A flexible conduit with a laser fibre and hoses runs along a robot arm. At three places it must be gripped so that the arm's motion can't pull it through.

- This is the lower half of the grip. The conduit is 42 mm across and its axis lies 28 mm above a flat seat.
- An upper half closes on it at the height of that axis.
- Two M4 screws, 25 mm to each side of the axis, come down through both halves into threads in the seat.
- At two of the places an upright wall stands 35 mm to one side of the axis.
- The conduit's skin is soft plastic and mustn't be cut.
- Three go on each arm, 360 a year.

The grip has to come from the screws alone, so the bore is 41 mm for a conduit of 42. When the halves close, they squeeze it by 1 mm.

The saddle is a plain block of 6061, 60 mm wide, 28 high and 18 along the conduit. At 360 a year a mould isn't worth its price, and the block needs only a half-round cut and two drilled holes. Its side stays 5 mm clear of the wall.

The bore leaves 7.5 mm of metal underneath. At the split, 2.25 mm remains between the bore and each 4.5 mm screw hole. That is thin, but the screws press the block on to its seat and don't spread it. Tumbling rounds the bore's edges, which would otherwise cut the conduit's skin. Then the piece is painted.

CAD program (build123d, mm):

```python
"""Conduit guide."""

from typing import NamedTuple
from build123d import *

CUT = Mode.SUBTRACT
PITCH = {3: 0.5, 4: 0.7, 5: 0.8, 6: 1, 8: 1.25, 10: 1.5, 12: 1.75, 16: 2, 20: 2.5}
CLEARANCE = {3: 3.4, 4: 4.5, 5: 5.5, 6: 6.6, 8: 9, 10: 11, 12: 13.5, 16: 18}
COUNTERBORE = {3: 6.5, 4: 8, 5: 10, 6: 11, 8: 15, 10: 18, 12: 20, 16: 32}
WAYS = {"+X": (1, 0, 0), "-X": (-1, 0, 0), "+Y": (0, 1, 0), "-Y": (0, -1, 0), "+Z": (0, 0, 1), "-Z": (0, 0, -1)}
ACROSS = {"+X": "+Y", "-X": "-Y", "+Y": "-X", "-Y": "+X", "+Z": "+X", "-Z": "+X"}
CENTRE = ((0, 0),)


def facing(way, x=0, y=0, z=0):
    """A face that looks the given way; on upright faces the second coordinate runs along z."""
    return Plane((x, y, z), WAYS[ACROSS[way]], WAYS[way])


def grid(xs, ys):
    return tuple((x, y) for x in xs for y in ys)


def spaced(count, pitch, middle=0):
    return [middle + (k - (count - 1) / 2) * pitch for k in range(count)]


class Screws(NamedTuple):
    """A pattern of screws. face: the tapped face, looking toward the heads, which bear at grip above it."""
    d: int
    length: float
    grip: float
    face: Plane
    points: tuple = CENTRE

    def on(self, plane):
        return self._replace(face=Plane(plane.location * self.face.location))

    @property
    def thread(self):
        return self.length - self.grip + 2 * PITCH[self.d]

    @property
    def drilled(self):
        return self.thread + 2 * PITCH[self.d]


CONDUIT_D = 42
CLAMP_D = 60
CLAMP_W = 18
CLAMP_UP = 28
CLAMP_SQUEEZE = 1  # saddle and cap close this much under the conduit
CLAMP_SCREWS = Screws(4, 50, 43, Plane.XY, grid(spaced(2, 50), (0,)))


def disc(plane, d, z0, z1, mode=Mode.ADD, at=CENTRE):
    with BuildSketch(plane.offset(z0)) as outline:
        with Locations(*at):
            Circle(d / 2)
    extrude(outline.sketch, z1 - z0, dir=plane.z_dir, mode=mode)


def polygon(plane, points, radius=0):
    """A point's third number rounds that corner; radius rounds them all."""
    turning = sum(a[0] * b[1] - a[1] * b[0] for a, b in zip(points, (*points[1:], points[0])))
    with BuildSketch(plane) as outline:
        Polygon(*[p[:2] for p in (points if turning > 0 else points[::-1])], align=None)
        if radius:
            fillet(outline.vertices(), radius)
        for x, y, r in (p for p in points if len(p) == 3):
            fillet(outline.vertices().sort_by_distance((x, y, 0))[0], r)
    return outline.sketch


def cleared(s, sunk=0):
    """Clearance holes, with counterbores that reach sunk above the heads' seats."""
    disc(s.face, CLEARANCE[s.d], 0, s.grip, CUT, s.points)
    if sunk:
        disc(s.face, COUNTERBORE[s.d], s.grip, s.grip + sunk, CUT, s.points)


GUIDE_FACE = facing("-Y", 0, -CLAMP_W / 2, CLAMP_UP)
GUIDE_OUTLINE = ((-CLAMP_D / 2, 0), (-CLAMP_D / 2, -CLAMP_UP), (CLAMP_D / 2, -CLAMP_UP), (CLAMP_D / 2, 0))
outline = polygon(GUIDE_FACE, GUIDE_OUTLINE)

with BuildPart() as half:
    extrude(outline, CLAMP_W, dir=(0, 1, 0))
    disc(GUIDE_FACE, CONDUIT_D - CLAMP_SQUEEZE, -CLAMP_W, 0, CUT)
    cleared(CLAMP_SCREWS)

result = half.part
```
